A servo hangs under a removable cover in the upper skin of a drone's port wing. The cover needs a firm, flush seat round its opening.

Measured from the cover's centre, along the elevon's hinge line and square to it (the line is swept 16 degrees aft, so neither runs along the chord):
- The cover is 53 x 58 mm with 5 mm corners. The skin's opening is 0.4 mm larger all round.
- The skin is 0.75 mm thick, curved, and glued with a 0.1 mm line. The cover's underside lies 0.85 mm below the outer surface.
- Four 2.2 x 9.5 mm tapping screws hold the cover, at 44 x 49 mm pitch. Their heads seat 0.4 mm above the skin surface.
- The servo must pass: its body reaches 18 mm from the centre either way, and its ears 24 mm square to the hinge line at mid-width.
- Free depth below the skin: 18 mm.
- The servo's pushrod pulls with up to 34 N; the cover comes off for service.
- 10 a year.

The skin alone is too thin to hold screws, so the frame must bring both a ledge and some depth of thread. It also has to follow a curved surface. Powder-printed PA12 does both in one piece.

The frame is a band 7 mm wide and 1.6 mm thick. Its outer 4 mm, less the 0.4 mm gap, are glued under the skin; its inner 3 mm carry the cover. Because skin plus glue and the cover's underside both measure 0.85 mm, one smooth upper face serves both, and the cover lies flush.

At each corner a 5.4 mm boss reaches about 9.6 mm below the outer surface and has a 1.8 mm pilot hole right through. That gives the 9.5 mm screw about 8 mm of thread, well within the 18 mm of depth. Four screws share the 34 N.

The clear opening is 47 x 52 mm. The bosses take only its corners, which the servo does not use.

The model, in build123d:

```python
"""Port servo frame, in the drone's axes: x to the port tip and y aft, both from the nose, z up.

The cover's centre lies at x 505.6, y 499; its 53 mm side runs along the elevon's hinge line, turned 16 degrees aft from x.
"""

import functools
import math
from build123d import *

UP, DOWN = 1, -1
PORT = 1
BOND = 0.1  # glue line
BODY_STEP = 40
BODY_ROWS = [
    (0, 554, 71, 41, 0.40, 0.46),
    (32, 554, 66, 39, 0.39, 0.46),
    (108, 554, 53, 31, 0.38, 0.43),
    (176, 554, 40, 23, 0.34, 0.38),
    (220, 554, 32, 18, 0.30, 0.33),
    (246, 557, 28, 16, 0.28, 0.31),
    (266, 564, 26, 15, 0.28, 0.31),
]
ROOT_X, SEAM_X = BODY_STEP * (len(BODY_ROWS) - 1), 750
SEAM_ROW = (504, 676, 13, 9, 0.28, 0.31)  # less camber than the root: aerodynamic washout
FOIL_CROWN, FOIL_TAPER, FOIL_STEPS = 0.26, 0.55, 20  # the section's thickness
REFLEX = 0.07  # slope by which the mean line turns up at the tail; with it the wing trims at 18 m/s with its elevons in line
TAIL_HALF, TAIL_UP, TAIL_DOWN = 100, 44, 15  # motor fairing
EDGE_HALF = 0.4  # half of the trailing edge's thickness
SKIN = 0.75
COVER_T = SKIN + BOND  # hatch and covers lie flush on frames under the skin
FRAME_T = 1.6
SHELL_PAST = 20
OUTER_RIB_X = 560
TAPPING_PILOT = 1.8
TAPPING_L = 9.5
HINGE_CHORD = 0.72
STRIP_T = 0.1
HORN_X = 505
COVER_AT = (-15.5, -56)
COVER_SIZE = (53, 58)
COVER_SCREWS = (44, 49)


def between(rows, at, end_rate=None):
    """The row at a place, on curves that run through the rows (place, sizes ...) without overshoot."""
    def rate(i):
        chords = [[(v - u) / (b[0] - a[0]) for u, v in zip(a, b)] for a, b in zip(rows[max(i - 1, 0):i + 1], rows[max(i, 1):i + 2])]
        if i == len(rows) - 1 and end_rate:
            return [1, *end_rate]
        return [(p + q) / 2 if p * q > 0 else 0 for p, q in zip(chords[0], chords[-1])]
    k = max(i for i in range(len(rows) - 1) if i == 0 or rows[i][0] <= at)
    h = rows[k + 1][0] - rows[k][0]
    t = (at - rows[k][0]) / h
    return [(1 + 2 * t) * (1 - t) ** 2 * a + t * (1 - t) ** 2 * h * p + t * t * (3 - 2 * t) * b + t * t * (t - 1) * h * q
            for a, b, p, q in zip(rows[k], rows[k + 1], rate(k), rate(k + 1))]


def panel_row(x):
    return [a + (b - a) * (x - ROOT_X) / (SEAM_X - ROOT_X) for a, b in zip(BODY_ROWS[-1], SEAM_ROW)]


@functools.cache
def row(x):
    if abs(x) >= ROOT_X:
        return panel_row(abs(x))
    rows = [(k * BODY_STEP, *BODY_ROWS[abs(k)]) for k in range(-1, len(BODY_ROWS))]
    return between(rows, abs(x), [b - a for a, b in zip(panel_row(0), panel_row(1))])[1:]


def foil(t, high, crown, end=EDGE_HALF):
    """Height of one side of a section at t, the root of the chord fraction: high at the crown, end at the tail."""
    shift = crown * (1 - FOIL_CROWN) / (FOIL_CROWN * (1 - crown))
    shape = lambda r: r * (1 - r * r) * (1 - FOIL_TAPER * r * r)
    return (high - end * crown ** 5) * shape(t / math.sqrt(t * t + shift * (1 - t * t))) / shape(math.sqrt(FOIL_CROWN)) + end * t ** 10


def reflex(t, chord):
    """How far the mean line dips ahead of the tail."""
    return REFLEX * chord * t ** 6 * (1 - t * t)


def spot(x, t, side):
    nose, tail, top, belly, top_crown, belly_crown = row(x)
    high, crown, end = (top, top_crown, TAIL_UP) if side == UP else (belly, belly_crown, TAIL_DOWN)
    fairing = math.cos(math.pi / 2 * min(abs(x) / TAIL_HALF, 1)) ** 2
    wing = math.sin(math.pi / 2 * min(max(abs(x) - TAIL_HALF, 0) / (ROOT_X - TAIL_HALF), 1)) ** 2
    return Vector(x, nose + (tail - nose) * t * t, side * foil(t, high, crown, EDGE_HALF + (end - EDGE_HALF) * fairing) - wing * reflex(t, tail - nose))


def outward(x, t, side):
    along, across = spot(x, t + 1e-4, side) - spot(x, t - 1e-4, side), spot(x + 0.01, t, side) - spot(x - 0.01, t, side)
    return across.cross(along).normalized() * side


def under(x, t, side, wall):
    """The point of the section at x that lies a wall's thickness under the skin."""
    n = outward(x, t, side)
    return spot(x, t, side) - Vector(0, n.Y, n.Z) * (wall / (n.Y ** 2 + n.Z ** 2))


def skin_z(x, y, side, wall=0.0):
    nose, tail = row(x)[:2]
    t = math.sqrt(max(y - nose, 0) / (tail - nose))
    for _ in range(6 if wall else 0):
        t = math.sqrt(max(t * t + (y - under(x, t, side, wall).Y) / (tail - nose), 0))
    return under(x, t, side, wall).Z


def closed(*edges):
    """A wire through these edges, with straight lines across the gaps between them."""
    gaps = [(a @ 1, b @ 0) for a, b in zip(edges, edges[1:] + edges[:1])]
    return Wire([e for edge, (p, q) in zip(edges, gaps) for e in [edge] + ([Edge.make_line(p, q)] if (p - q).length > 1e-5 else [])])


def section(x, side, wall, past, skirt):
    points = [under(x, k / FOIL_STEPS, side, wall) for k in range(FOIL_STEPS + 1)]
    ways = [(under(x, t + 1e-3, side, wall) - under(x, t - 1e-3, side, wall)) / (2e-3 * FOIL_STEPS) for t in (0, 1)]
    edge = Edge.make_spline(points, ways, parameters=list(range(FOIL_STEPS + 1)), scale=False)
    nose, tail = points[0], points[-1]
    if not skirt:
        return closed(edge, Edge.make_line((x, tail.Y, 0), nose))
    end = tail + ways[1].normalized() * past
    return closed(edge, Edge.make_line(tail, end), Edge.make_line((x, end.Y + (side * end.Z + skirt) / 10, -side * skirt), (x, nose.Y - skirt / 10, -side * skirt)))


@functools.cache
def skin(side, x0, x1, wall=0.0, past=SHELL_PAST, skirt=40):
    """All that lies a wall's thickness inside one side of the skin, over a part of the body or of a panel."""
    stations = range(x0, x1 + 1, 10) if abs(x0 + x1) < 2 * ROOT_X else (x0, x1)
    return Solid.make_loft([section(x, side, wall, past, skirt) for x in stations], ruled=len(stations) == 2)


def panel_skin(side, wall=0.0, way=PORT):
    return skin(side, *sorted((way * ROOT_X, way * OUTER_RIB_X)), wall)


def along(start, end, up):
    """A place at start whose X points to end, and whose Z lies nearest to up."""
    way = (Vector(end) - Vector(start)).normalized()
    return Plane(start, way, Vector(up) - way * way.dot(Vector(up))).location


def hinge_point(x):
    return under(x, math.sqrt(HINGE_CHORD), DOWN, -STRIP_T / 2)


HINGE = along(hinge_point(HORN_X), hinge_point(SEAM_X), (0, 0, 1))  # X outboard along the hinge, Y aft, at the horn


def grid(size):
    return [(i * size[0] / 2, j * size[1] / 2) for i in (1, -1) for j in (1, -1)]


def cover_screws():
    """The seats of the port servo cover's four screws."""
    spots = [Pos(COVER_AT[0] + u, COVER_AT[1] + v) for u, v in grid(COVER_SCREWS)]
    return [HINGE * s * Pos(0, 0, skin_z(p.X, p.Y, UP) - p.Z + 0.4) for s in spots for p in [(HINGE * s).position]]


def cover_outline(grow=0.0):
    way = Plane(HINGE).x_dir
    middle = (HINGE * Pos(*COVER_AT)).position
    with BuildSketch() as outline:
        with Locations((middle.X, middle.Y)):
            RectangleRounded(COVER_SIZE[0] + 2 * grow, COVER_SIZE[1] + 2 * grow, 5 + grow, rotation=math.degrees(math.atan2(way.Y, way.X)))
    return outline.sketch


@functools.cache
def make_port_servo_frame():
    with BuildPart() as frame:
        extrude(cover_outline(4) - cover_outline(-3), amount=40)
        add(panel_skin(UP, COVER_T + FRAME_T), mode=Mode.SUBTRACT)
        with Locations(*cover_screws()):
            Cylinder(2.7, 2 * TAPPING_L + 1)
        add(panel_skin(UP, COVER_T), mode=Mode.INTERSECT)
        with Locations(*cover_screws()):
            Hole(TAPPING_PILOT / 2, TAPPING_L + 2)
    return frame.part


result = make_port_servo_frame()
```
